Each landing leg of a research drone ends in two upright laminate cheeks, and this piece ties their inner ends to the frame's floor plate. Take the floor's top as z = 0, x outboard and y along the aircraft. The cheeks' inner faces stand at y = ±17 mm. Two M3 bolts cross both cheeks at x = 2.5, at heights of 5 and 23 mm. Two M3 x 8 screws come up through the 3 mm floor at x = -2.5, y = ±10.

A hard landing presses the cross bolts down with 320 N. Another plate closes the space 34 mm above the floor. Four pieces a year.

The bracket is a spacer and a thread in one: a block 34 mm long that fills the gap between the cheeks, 27 mm high and 12 mm thick, milled from 6061-T6 and anodised. Aluminium takes the M3 threads directly, so the floor screws need no loose nuts.

A 28 x 12 mm window lightens it. That leaves a lower bar 8 mm high and an upper one of 7 mm, each round one cross bolt, joined by 3 mm end walls that carry the upper bolt's share down to the floor. The floor screws reach 5 mm into the lower bar, whose thread runs through to the window, so it can be tapped without a blind end.

Cross bolts and floor screws lie 5 mm apart in x. Their holes pass each other with 1.9 mm of metal between them.

The model, in CadQuery:

```python
"""Leg bracket. Block between the hip cheeks, on the lower plate; Y is up and Z points outboard. The origin lies 17 mm above the floor's top, midway between the cheeks and in the middle of the block's thickness."""

import cadquery as cq

M3_CLEAR = 3.2
CLAMP_H = 34
BRACKET_W = 12
BRACKET_TOP = 10
BRACKET_BOLTS, BRACKET_SCREWS = (2.5, (-12, 6)), (-2.5, 10)
BRACKET_WINDOW = (28, 12)

window = (
    cq.Workplane("XY", origin=(0, sum(BRACKET_BOLTS[1]) / 2, 0))
    .box(*BRACKET_WINDOW, BRACKET_W)
    .edges("|Z")
    .fillet(3)
)
bolts = (
    cq.Workplane("YZ")
    .pushPoints([(y, BRACKET_BOLTS[0]) for y in BRACKET_BOLTS[1]])
    .circle(M3_CLEAR / 2)
    .extrude(CLAMP_H / 2, both=True)
)
screws = (
    cq.Workplane("XZ")
    .pushPoints([(s * BRACKET_SCREWS[1], BRACKET_SCREWS[0]) for s in (-1, 1)])
    .circle(3 / 2)  # M3
    .extrude(CLAMP_H)
)

bracket = (
    cq.Workplane("XY", origin=(0, -CLAMP_H / 2, 0))
    .box(CLAMP_H, CLAMP_H / 2 + BRACKET_TOP, BRACKET_W, centered=(True, False, True))
    .edges("|Z")
    .fillet(1)
    .cut(window)
    .cut(bolts)
    .cut(screws)
)

result = bracket
```
